Between the two banks of drives at the front of a storage server there is a 9.35 mm gap, with a bare steel flange visible in it. A trim piece should hide the steel; nothing loads it. Take the gap's centreline and the top of the cage floor as datum. The flange's flat face runs from 1.3 mm left to 1.3 mm right, where it bends away to the rear, and up to the roof at 76.2 mm; another trim strip starts at 76.4 mm. The floor is 1 mm thick and its front edge stands 1.4 mm ahead of the flange. It has a notch 10.6 mm wide there, which should be filled as well. Trays pass on both sides as they are drawn out. They slide on the floor, between guides that let them move 0.2 mm sideways. The right-hand one has thin spring fingers, 20 to 45 mm above the floor, that reach 1.7 mm out from its side. 2,500 are needed a year.

This is a flat cover, so I cut it from 1 mm black polycarbonate sheet with a steel-rule die and bond it with thin elastic tape.

The upright is 6 mm wide. That leaves about 1.7 mm to the trays' sides, and 2.6 mm of its width lies on the flat of the steel flange for the tape. The right-hand tray's spring fingers reach across this gap and just touch the upright's edge; they slope both ways, so they slide past it. It ends 76 mm above the floor, 0.4 mm below the next strip.

At the bottom it widens to a 10 mm foot, which fills the floor's notch with 0.3 mm free at each end and stops 0.1 mm above the floor's underside. With 1 mm of thickness, the face lies 0.4 mm behind the floor's front edge. The foot's ends reach 0.3 mm into the trays' path, and a tray can move only 0.2 mm aside. If they stood even 0.2 mm above the floor, a tray would catch on them and might pull the strip off. Beside the upright the foot therefore ends 0.2 mm below the top of the floor, which leaves its ends 0.7 mm high, and the trays slide over them. The upright itself runs down to the foot's underside, so that the two are one piece. The trays' free passage is still to be tested.

The part in CadQuery (millimetres):

```python
"""Divider strip. The top of the cage floor is z = 5.2, the flange's face is y = 0.8, and +y points to the rear."""

import cadquery as cq

T = 1.0
FACE_T = 1
CAGE_FLOOR = 5.2
CAGE_ROOF = 81.4
STRIP_Y = 0.8
DIVIDER_W = 6
DIVIDER_FOOT = 10


def box(xs, ys, zs):
    """A block between two values on each axis."""
    size = [abs(v[1] - v[0]) for v in (xs, ys, zs)]
    middle = tuple(sum(v) / 2 for v in (xs, ys, zs))
    return cq.Workplane("XY").box(*size).translate(middle)


def span(middle, size):
    return middle - size / 2, middle + size / 2


strip = box(span(0, DIVIDER_W), (STRIP_Y - FACE_T, STRIP_Y), (CAGE_FLOOR - T + 0.1, CAGE_ROOF - 0.2))
foot = box(span(0, DIVIDER_FOOT), (STRIP_Y - FACE_T, STRIP_Y), (CAGE_FLOOR - T + 0.1, CAGE_FLOOR - 0.2))  # the trays slide over its ends

result = strip.union(foot)
```
